When a hoist lowers its empty hook beam between two heating pipes, this foot reaches the floor first and shows the operator that the beam is low enough to turn beneath them. It is screwed to the flat side of the 10 mm beam, which is 45 mm high there, by two M6 screws into threads 12 and 32 mm above the beam's underside, and that underside must stay about 52 mm off the floor. The foot sits 127 mm from the beam's middle, where the nearest pipe's inner edge is 187 mm out; it may have to bear the hook and its guide, about 55 N, on wet film or concrete, and 30 are needed a year.

The job asks for a plain block that stands 52 mm below the beam. I saw it from 25 mm square aluminium bar, 95 long, so it reaches from the floor nearly to the beam's top edge and covers both threads. The flat side of the bar lies against the beam and keeps the foot upright.

Two 6.6 holes go straight through, 64 and 84 above the lower end, for M6 × 35 screws. At 127 from the middle the bar's outer side is 47 clear of the pipe once the beam lies square across.

The load of 55 N hardly matters. Aluminium is chosen because the lower end will lose its paint on the floor and must not rust. The orange coat makes it easy to see from above.

The part in FreeCAD (millimetres):

```python
"""Hook foot. It lands on the floor with the beam just under the pipes.

The origin is the middle of the lower end, with z up: the beam's underside is at z = 52, and its flat side lies against x = -12.5.
FOOT_Z (the lower end) and FOOT_SCREW_Z are heights above the floor with the hook fully raised.
"""

import FreeCAD as App
import Part
from FreeCAD import Vector

FOOT = 25
FOOT_Z = 918
FOOT_L = 95
FOOT_SCREW_Z = (982, 1002)
CLEAR = {3: 3.4, 4: 4.5, 5: 5.5, 6: 6.6, 8: 9}
X = Vector(1, 0, 0)

foot = Part.makeBox(FOOT, FOOT, FOOT_L, Vector(-FOOT / 2, -FOOT / 2, 0))
for z in FOOT_SCREW_Z:
    hole = Part.makeCylinder(CLEAR[6] / 2, FOOT + 2, Vector(-FOOT / 2 - 1, 0, z - FOOT_Z), X)
    foot = foot.cut(hole)

result = foot
Part.show(result)
```
